We need the sheet for the stator of a 12-pole outrunner that turns at up to 50,000 rpm. Sizes in mm.
- Nine sheets make one stack, no taller than 3.3; 720,000 sheets a year.
- Inside: a tube 6.36 across with a flat 2.88 from its axis, bonded with 0.02 of glue a side. The flat must also line the sheets up.
- Outside: magnets whose inner faces lie on a 12.4 circle, with a running gap of 0.2.
- Winding: nine coils, each 12 turns of 0.224 enamelled wire, 0.7 thick beside the tooth and 1.1 long. The slots get 0.1 of insulation first.
- Peak torque 12 mN m at 9 A.

At 50,000 rpm six pole pairs reverse the flux at 5 kHz, so the core has to be thin, insulated sheet. At 720,000 a year it is stamped, from 0.35 mm M270-35A. Nine sheets make 3.15 mm. Thinner sheet would run cooler, at the price of more pieces in each stack.

The outside is 12 mm, which leaves the 0.2 mm gap. Nine teeth, 1.2 mm wide, carry one coil each; I estimate 1.74 T in them, still to be measured. A tooth's flux splits two ways in the yoke, so that needs at least 0.6 mm and gets 0.65.

The slots run from a 7.7 to an 11 mm circle, which takes the 1.1 mm coil and its insulation. At the slot's bottom two neighbouring coils just pass each other. The mouth is 0.9 mm, or 0.7 once coated, so the wire drops in while the tooth tips stay broad. The bore is 6.4 mm with its flat at 2.9.

CAD program (build123d, mm):

```python
"""Lamination."""

from build123d import *

STATOR_D, STATOR_BORE, STATOR_FLAT, YOKE_D, SHOE_D = 12, 6.4, 2.9, 7.7, 11  # the flat in the bore lines up the sheets and clocks the stack
TEETH, TOOTH_W, SLOT_MOUTH = 9, 1.2, 0.9
LAMINATION_T = 0.35


def stator_bore():
    with BuildSketch() as bore:
        Circle(STATOR_BORE / 2)
        split(bisect_by=Plane.YZ.offset(STATOR_FLAT), keep=Keep.BOTTOM)
    return bore.sketch


def stator_slot():
    """The room between two teeth, about the x axis."""
    with BuildSketch() as slot:
        Circle(SHOE_D / 2)
        Circle(YOKE_D / 2, mode=Mode.SUBTRACT)
        with PolarLocations(STATOR_D / 2, TEETH, 180 / TEETH):
            Rectangle(STATOR_D, TOOTH_W, mode=Mode.SUBTRACT)
        add(slot.faces().sort_by(Axis.X)[-1], mode=Mode.REPLACE)
        fillet(slot.vertices(), 0.2)
        with Locations((STATOR_D / 2, 0)):
            Rectangle(2, SLOT_MOUTH)
    return slot.sketch


with BuildPart() as lamination:
    with BuildSketch():
        Circle(STATOR_D / 2)
        add(stator_bore(), mode=Mode.SUBTRACT)
        with PolarLocations(0, TEETH):
            add(stator_slot(), mode=Mode.SUBTRACT)
    extrude(amount=LAMINATION_T)

result = lamination.part
```
